Both stages of a vacuum pump deliver upward through the casing's deck into an oil bath. A part on the deck must close its gas channel and give two rubber exhaust flaps a face to seal on. Sizes are in mm, as (x, y) from the deck's centre.
- High stage: a pocket 24 x 66 at (36, 59), fed by three 14 ports.
- Low stage: two 12 ports, at (36, -86) and (36, -70).
- Channel to keep closed: 18 wide, from the pocket through (36, 21) to (-38, -78).
- Flaps: held up to x = 8, tips at x = 51; 66 wide about y = 59, 36 wide about y = -78.
- Four upright oil pipes to hold: (-22, -90), (-15, -47), (-22, 74), (-22, 90). Each opens through the part into the deck, the one at (-15, -47) into the channel.
- A baffle's foot to hold: x = -52 to -29.
- Load: 1 bar from above.
- Room: the oil box leaves an opening of 136 x 198.
- Mineral oil at 75 °C; 1,000 a year.

Vacuum lies under this plate and oil above it, so it must be dense and flat. I mill and drill it from continuously cast iron and grind both faces: the flaps seal on the upper one, a gasket on the lower.

- **High stage:** eight 9 mm holes open the pocket. They give 8 x 63.6 = 509 mm², more than the ports' 3 x 154 = 462 mm², and the rubber spans only 9 mm under 1 bar. One large window would let it sag in.
- **Low stage:** the two 12 mm ports run straight through.
- **Thickness:** 10 mm gives depth for the pipes' M8 threads and the M6 threads of flaps and baffle.
- **Outline:** 132 x 194 mm leaves 2 mm all round in the box's opening.
- **Screws:** nine M6 hold it down. The ninth, at (-10, 12), lies off both of the plate's axes, so the plate fits one way only. At (0, 12) it would keep the plate from being fitted end for end, but not face down, turned over about its long axis, and then the plate would cover both of the low stage's ports. I ask the designers of the deck and the gasket to put their ninth hole at (-10, 12) too.

The part in build123d (millimetres):

```python
"""Valve seat."""

from build123d import *

HIGH_L, PARTITION_L, LOW_L = 106, 66, 52
HALF = (HIGH_L + PARTITION_L + LOW_L) / 2
HIGH_Y, LOW_Y = HALF - HIGH_L / 2, LOW_L / 2 - HALF
PORT_X = 36
LOW_PORT_D = 12
LOW_PORT_PITCH = 16
LOW_PORT_YS = (LOW_Y, LOW_Y + LOW_PORT_PITCH)
OILWAY_Y = 90
STANDPIPE_X = -22
REAR_JET, CHANNEL_JET, FEED, VENT = (STANDPIPE_X, -OILWAY_Y), (-15, -47), (STANDPIPE_X, OILWAY_Y), (STANDPIPE_X, 74)
STANDPIPES = (REAR_JET, CHANNEL_JET, FEED, VENT)
SEAT_W, SEAT_L, SEAT_T, SEAT_R = 132, 194, 10, 8
JET_THREAD = 8
SEAT_SCREWS = [*((x, y) for x in (-58, 58) for y in (-87, -29, 29, 87)), (-10, 12)]  # the last lies off both axes, so that the plate fits neither end for end nor face down
VALVE_HOLE_D, VALVE_GRID = 9, (12, 14, 2, 4)
FLAP_SCREW_X = -4
HIGH_FLAP, LOW_FLAP = (66, 44), (36, 18)  # width, screw pitch
LOW_FLAP_Y = sum(LOW_PORT_YS) / 2
BAFFLE_SCREWS = ((-44, -58), (-44, 58))
CLEAR = {4: 4.5, 6: 6.6, 8: 9, 10: 11}
UP = (0, 0, 1)
RIGHT = (1, 0, 0)


def facing(at, way):
    """A plane at a point, with its z along way; on upright planes its y points up."""
    return Plane(at, x_dir=RIGHT if abs(Vector(way).Z) == 1 else Vector(UP).cross(Vector(way)), z_dir=way)


def outline(points, plane=Plane.XY):
    """A sketch through corners (u, v) or (u, v, radius)."""
    corners = [p[:2] for p in points]
    if sum(a[0] * b[1] - a[1] * b[0] for a, b in zip(corners, corners[1:] + corners[:1])) < 0:
        corners.reverse()
    with BuildSketch(plane) as sketch:
        Polygon(*corners, align=None)
        for u, v, radius in (p for p in points if len(p) == 3):
            fillet(sketch.vertices().sort_by_distance((u, v, 0))[0], radius)
    return sketch.sketch


def turned(points, at=(0, 0, 0), way=UP, mode=Mode.ADD):
    """Revolves corners (r, z) about way through at."""
    frame = facing(at, way)
    revolve(outline(points, Plane(at, x_dir=frame.x_dir, z_dir=-frame.y_dir)), Axis(at, way), mode=mode)


def bored(points, at, way):
    """A round hole through corners (r, z), at one place or at each of a list."""
    with BuildPart() as tool:
        turned(points)
    with Locations([facing(place, way) for place in (at if isinstance(at, list) else [at])]):
        add(tool.part, mode=Mode.SUBTRACT)


def drill(at, way, d, depth, point=False):
    bored([(0, 0), (d / 2, 0), (d / 2, depth), (0, depth + 0.3 * d * point)], at, way)


def flap_screws(flap, y=0):
    return [(FLAP_SCREW_X, y + side * flap[1] / 2) for side in (-1, 1)]


VALVE_SCREWS = flap_screws(HIGH_FLAP, HIGH_Y) + flap_screws(LOW_FLAP, LOW_FLAP_Y)
VALVE_HOLES = [(PORT_X + place.position.X, HIGH_Y + place.position.Y) for place in GridLocations(*VALVE_GRID)]

with BuildPart() as seat:
    with BuildSketch():
        RectangleRounded(SEAT_W, SEAT_L, SEAT_R)
        with Locations(VALVE_HOLES):
            Circle(VALVE_HOLE_D / 2, mode=Mode.SUBTRACT)
        with Locations([(PORT_X, y) for y in LOW_PORT_YS]):
            Circle(LOW_PORT_D / 2, mode=Mode.SUBTRACT)
        with Locations(SEAT_SCREWS):
            Circle(CLEAR[6] / 2, mode=Mode.SUBTRACT)
    extrude(amount=SEAT_T)
    drill([(x, y, 0) for x, y in (*VALVE_SCREWS, *BAFFLE_SCREWS)], UP, 6, SEAT_T)
    drill([(x, y, 0) for x, y in STANDPIPES], UP, JET_THREAD, SEAT_T)

result = seat.part
```
